To cut helical gears, a hobbing machine links its feed to its differential by change gears that turn on two fixed studs, each with a hardened journal 17.94 mm in diameter and 48.3 mm long between a 40 mm shoulder and a 41 mm washer. Each stud needs a carrier on which two pieces, 24 mm wide with 30 mm bores and 8 mm keys, sit side by side and turn together: two gears on one stud, a gear and a spacer on the other. With 56 teeth driving 84, at most 33 N m passes on to a gear of 42 teeth, module 2.5; fitters swap the gears by hand in an oily gear room, and 120 carriers are needed a year.

Change gears have to be steel, and they need something to run on. A bronze sleeve does both jobs: it joins the two gears by keys, and its own bore is the bearing, so no separate bush is pressed in. Load on the journal is low: the two gears press with at most 33,000 / (105 x 0.94) + 33,000 / (52.5 x 0.94) = 1,000 N, or 1.2 MPa on 18 x 48 mm.

It is 48 mm long, equal to the two gears, so the washer leaves 0.3 mm of end play and the sleeve turns freely when the nut is tight. The outside is 29.98 mm, a push fit for gears changed by hand.

Each place has its own 22 mm key seat, because the gears are swapped singly. The seats leave 2 mm of wall over the 18 mm bore. Even a ring of only that thickness would carry 33,000 N mm / 1,154 mm³ = 29 MPa, which suits CuSn12.

The sleeve is turned, its bore is reamed for the journal, and the seats are milled.

The model, in build123d:

```python
"""Helix sleeve."""

from functools import cache
from build123d import *

PX, PY, PZ = Vector(1, 0, 0), Vector(0, 1, 0), Vector(0, 0, 1)
CUT = Mode.SUBTRACT
SLIP = 0.02
FEED_BORE = 30
FEED_WIDTH = 24
KEY_SIZES = [(65, (20, 12, 7.5, 4.9, 36)), (44, (14, 9, 5.5, 3.8, 45)), (38, (12, 8, 5, 3.3, 36)), (30, (10, 8, 5, 3.3, 25)), (22, (8, 7, 4, 3.3, 22))]


def across(axis, at):
    """The sketch plane square to an axis. Its coordinates are the other two of x, y, z, in that order."""
    return {"x": Plane.YZ.offset(at), "y": Plane.XZ.offset(-at), "z": Plane.XY.offset(at)}[axis]


def pull(sketch, axis, span, mode):
    way = {"x": PX, "y": PY, "z": PZ}[axis]
    add(extrude(sketch, max(span) - min(span), dir=way, mode=Mode.PRIVATE), mode=mode)


def revolved(profile, mode=Mode.ADD):
    """A profile of (radius, z) turned about z."""
    with BuildSketch(Plane.XZ) as section:
        Polygon(*profile, align=None)
    add(revolve(section.sketch, Axis.Z, mode=Mode.PRIVATE), mode=mode)


def turned(start, *steps, hole=0, edge=1, mouth=0):
    """A stepped round along z from start; each step is (diameter, the z where it ends). Both ends are chamfered: edge outside, mouth in the hole."""
    outside, z = [], start
    for d, to in steps:
        outside += [(d / 2, z), (d / 2, to)]
        z = to
    if edge:
        (r0, z0), (r1, z1) = outside[0], outside[-1]
        outside = [(r0 - edge, z0), (r0, z0 + edge), *outside[1:-1], (r1, z1 - edge), (r1 - edge, z1)]
    inside = [(hole / 2, z - mouth), (hole / 2, start + mouth)] if mouth else []
    revolved([(hole / 2 + mouth, start), *outside, (hole / 2 + mouth, z), *inside])


def key_section(d):
    """DIN 6885: width, height, depth in the shaft, depth in the hub, and the length used here."""
    return next(row for over, row in KEY_SIZES if d > over)


def keyseat(d, *middles, length=0):
    width, _, depth, _, usual = key_section(d)
    with BuildSketch(across("x", d / 2 - depth)) as seat:
        with Locations(*[(0, z) for z in middles]):
            SlotOverall(length or usual, width, rotation=90)
    pull(seat.sketch, "x", (0, depth + 1), CUT)


@cache
def make_helix_sleeve():
    with BuildPart() as sleeve:
        turned(0, (FEED_BORE - SLIP, 2 * FEED_WIDTH), hole=18, edge=0.5)
        keyseat(FEED_BORE, FEED_WIDTH / 2, 1.5 * FEED_WIDTH)
    return sleeve.part


result = make_helix_sleeve()
```
